- The part stiffens the root of a thin-walled wing spar where it plugs into a fuselage socket.
- Spar: a square tube, 44 mm outside and 41 mm inside, whose root lies 14 mm from the aircraft's centre.
- Strips lie inside the spar's upper and lower flanges; their facing surfaces are 34.3 mm apart.
- The socket's mouth is at 200 mm. Upright 12 mm pins pass through spar and socket at 40 and 112 mm.
- Load: 1,950 N m of bending at 3 g, which the socket takes as opposed forces on the top and bottom of the spar.
- It enters from the root, together with the strips.
- Low mass; 48 a year.

The socket grips 186 mm of spar, so 1,950 N m becomes a couple of at least 10.5 kN at each end. At the mouth that force squeezes two webs only 1.5 mm thick.

A 40 x 34 mm box with 2 mm walls stands inside them. It raises the total web thickness from 3 to 7 mm and holds the two strips apart. A solid block would do the same at several times the mass.

It is wire-cut inside and out from 7075-T6 bar, the strongest stock that suits the job. Tube of 40 x 34 x 2 mm isn't stocked in this alloy, and 48 pieces of 206 mm, about 10 m a year, don't pay for a special section. The machine must take a cut 206 mm high. Its height leaves 0.15 mm for epoxy at each strip, and the sides leave 0.5 mm, which the glue fills. It runs from the root to 220 mm, so that its end lies 20 mm beyond the mouth and not under the peak load. Two 12.5 mm holes through top and bottom clear the pins.

The model, in build123d:

```python
"""Wing root liner."""

from functools import cache
from build123d import *

SPAR_R = 3
SPAR_ROOT = 14
LINERS, LINER_WALL = {"front": (40, 34, 220), "rear": (46, 26, 130)}, 2  # between the doublers, it backs the webs in the socket: width, height, end
ROOT_PINS = (40, 112)
ROOT_PIN_D = 12
TUBE_ENDS = (-24, 3430)
REAR_BOLT_AT = 20
Z = Vector(0, 0, 1)
CUT = Mode.SUBTRACT


def rod(at, direction, d, length):
    return Solid.make_cylinder(d / 2, length, Plane(Vector(at), z_dir=Vector(direction)))


def box_tube(width, height, wall, radius, start, end, flange=None):
    with BuildPart() as length:
        with BuildSketch(Plane.YZ.offset(start)):
            RectangleRounded(width, height, radius)
            RectangleRounded(width - 2 * wall, height - 2 * (flange or wall), max(radius - wall, 0.5), mode=CUT)
        extrude(amount=end - start)
    return length.part


def upright(x, d):
    return rod((x, 0, -50), Z, d, 100)


def doubler_holes(wing):
    """Its root, and the bore and places that clear the spar's pins or bolt."""
    return (SPAR_ROOT, ROOT_PIN_D + 0.5, ROOT_PINS) if wing == "front" else (TUBE_ENDS[0], 9, [REAR_BOLT_AT])


@cache
def make_root_liner(wing):
    (start, d, holes), (width, height, end) = doubler_holes(wing), LINERS[wing]
    with BuildPart() as liner:
        add(box_tube(width, height, LINER_WALL, SPAR_R, start, end))
        add([upright(x, d) for x in holes], mode=CUT)
    return liner.part


result = make_root_liner('front')
```
